- Job: fixes a 5 inch propeller to a drone motor that turns clockwise seen from above. It stays in the propeller for good; pupils spin both on and off by hand.
- Datum: top face of the propeller's hub, which is 6 mm tall.
- Hub: a pocket 7.96 mm across and 2.8 mm deep, then a 5.1 mm bore. The space above the pocket is 10.4 mm across at the hub's face and widens upward.
- Motor stub: 5 mm, M5 x 0.8 left-hand, threaded from 3 mm below the datum to its end 4 mm above.
- Load: 3.7 N pull and up to 42 mN·m of drag, which must tighten the thread.
- It must be told at a glance from the right-hand kind, which is bare metal.
- 12,000 a year, spares included.

Drag holds a clockwise propeller back, which turns it anticlockwise against the stub. A left-hand thread tightens that way, so no tool or locking nut is needed. Black paint marks the hand.

The nut is turned from 6061-T6 bar, light enough for the top of a rotor. A knurled shank, 8 mm across and 2.5 mm long, presses into the 7.96 mm pocket and makes nut and propeller turn as one. It stops 0.3 mm short of the pocket's floor, so the nut's shoulder always seats on the hub.

The M5 thread starts at the shank's end and runs 7.8 mm. About 6.5 mm of it engages, and it goes on 1.3 mm past the stub's tip, so the propeller clamps before the stub bottoms. The tap drill runs to 9.2 mm. Above the shoulder the nut is 10 mm across and 9.5 mm high, and ends in a round dome.

The model, in build123d:

```python
"""Black hub nut. z = 0 is the face that bears on the hub; the knurled shank is pressed into the hub's pocket."""

from build123d import *

UP = (Align.CENTER, Align.CENTER, Align.MIN)
STUB_D = 5
STUB_PITCH = 0.8
NUT_D, NUT_SHANK, NUT_H, NUT_THREAD, NUT_DRILL = 10, (8, 2.5), 9.5, 7.8, 9.2  # shank and thread

r, shank, low = NUT_D / 2, NUT_SHANK[0] / 2, -NUT_SHANK[1]
with BuildPart() as nut:
    with BuildSketch(Plane.XZ):
        with BuildLine():
            Polyline((0, NUT_H), (0, low), (shank - 0.3, low), (shank, low + 0.3), (shank, 0), (r, 0), (r, NUT_H - r))
            RadiusArc((r, NUT_H - r), (0, NUT_H), -r)
        make_face()
    revolve(axis=Axis.Z)
    with Locations((0, 0, low)):
        Cylinder(STUB_D / 2, NUT_THREAD, align=UP, mode=Mode.SUBTRACT)
        Cylinder((STUB_D - STUB_PITCH) / 2, NUT_DRILL, align=UP, mode=Mode.SUBTRACT)

result = nut.part
```
